This is the leading edge of a sloping tail panel on a drone. Two thin skins close on it, and it takes the knocks of rental use. Sizes are in mm, from the section's leading edge aft.

- Section NACA 0009 with a chord of 326, the same along the whole panel. Each side is set 0.3 toward the chord plane at the nose, which fades out toward the trailing edge.
- The skins are plywood, 0.5 thick, and lie outside that section. They begin 3.3 aft and must end flush with the nose's surface.
- Four ribs stand behind it, 62 and 189 each side of the panel's middle. Their front edges are 8.1 aft.
- At its ends are two joint pieces, 524.8 apart.
- The assembly sees 40 K of warming; skins and ribs hardly grow.
- Exposed to rain and sun.
- Two go into each aircraft, so 200 a year.

One section runs the full length, so the nose can be cut from a ready-profiled strip. I choose spruce, with its grain along the panel. It is light, it glues to plywood with the same epoxy, and it hardly grows lengthwise. A nylon strip would grow over 2 mm in 40 K between skins that don't.

The strip is 8.5 mm deep: it starts 0.5 mm ahead of the section's leading edge, since the skins lie outside the section, and ends 8 mm aft of it. The first 3.5 mm show and carry the outer shape. Behind them the wood steps in by the skin's thickness and a glue line, so each skin lies flush in a rebate nearly 5 mm long. The back is flat, about 12 mm high, and meets the ribs' front edges with a thin bond.

It is solid wood, so a knock dents it and leaves the skins' edges alone. Sawn to 524.5 mm, it leaves 0.15 mm at each end. Only the part that shows is painted; the rebates and back stay bare for glue. Against the rain, both sawn ends, which are end grain, get a thin coat of epoxy, and epoxy fills the 0.3 mm groove ahead of each skin. The filled groove is painted over, since bare epoxy chalks and cracks in the sun.

CAD program (CadQuery, mm):

```python
"""Panel nose."""

import math
import cadquery as cq

BOOM_Z = 468
TAIL_Z = 884
TAIL_SLOPE = 48
SIDES = (1, -1)                   # upper, lower
TAIL_PLY = 0.5
BOND = 0.08
TAIL_CHORD, TAIL_THICKNESS = 326, 0.09                         # NACA 0009
TAIL_NOSE = (3, 8)                # a spruce leading edge: how far aft of the section's leading edge the rebates for the skins begin, and the wood ends
STUB = 26
KNEE_ARM = 9
PANEL_REACH = (TAIL_Z - BOOM_Z) / math.sin(math.radians(TAIL_SLOPE))
SKIN_GAP = 0.15
PANEL_L = PANEL_REACH - STUB - KNEE_ARM - 2 * SKIN_GAP
DIP, TRAIL_GAP = 0.3, 0.05        # each side's mould line runs on past the seam at the nose, and ends just clear of it at the trailing edge


def skin_z(y):
    """Height of the aerofoil's mould line from the seam at y."""
    share = y / TAIL_CHORD
    q = math.sqrt(share)
    form = 5 * TAIL_THICKNESS * (0.2969 * q - 0.126 * share - 0.3516 * share ** 2 + 0.2843 * share ** 3 - 0.1036 * share ** 4)
    return TAIL_CHORD * form - DIP + (DIP + TRAIL_GAP) * share


def profile(end, grow=-BOND):
    """The upper and lower points of the aerofoil section, grown from its mould lines and cut square at y = end."""
    stations = [end * (k / 30) ** 2.4 for k in range(1, 31)]
    line = [(y, skin_z(y)) for y in stations]
    half = []
    for (y, z), before, after in zip(line, [line[0], *line], [*line[1:], line[-1]]):
        if z > (0 if grow > 0 else 0.1 - 2.5 * grow):
            dy, dz = after[0] - before[0], after[1] - before[1]
            way = math.hypot(dy, dz)
            half.append((y - grow * dz / way, z + grow * dy / way))
    return [[(y, side * z) for y, z in half] for side in SIDES]


def bar(upper, lower, length):
    """A length of the section between two splines that run the same way."""
    parameters = list(range(len(upper)))
    return (
        cq.Workplane("YZ", origin=(-length / 2, 0, 0))
        .spline(upper, parameters=parameters)
        .lineTo(*lower[-1])
        .spline(lower[::-1], parameters=parameters)
        .close()
        .extrude(length)
    )


def behind(y):
    """A block that fills all that lies behind y."""
    return (
        cq.Workplane("XY")
        .box(PANEL_REACH, TAIL_CHORD, TAIL_CHORD, centered=(True, False, True))
        .translate((0, y, 0))
    )


shown, depth = TAIL_NOSE
length = PANEL_L

nose = bar(*profile(depth, grow=TAIL_PLY), length).cut(behind(shown))
tongue = bar(*profile(depth), length).intersect(behind(shown - 1))

result = nose.union(tongue)
```
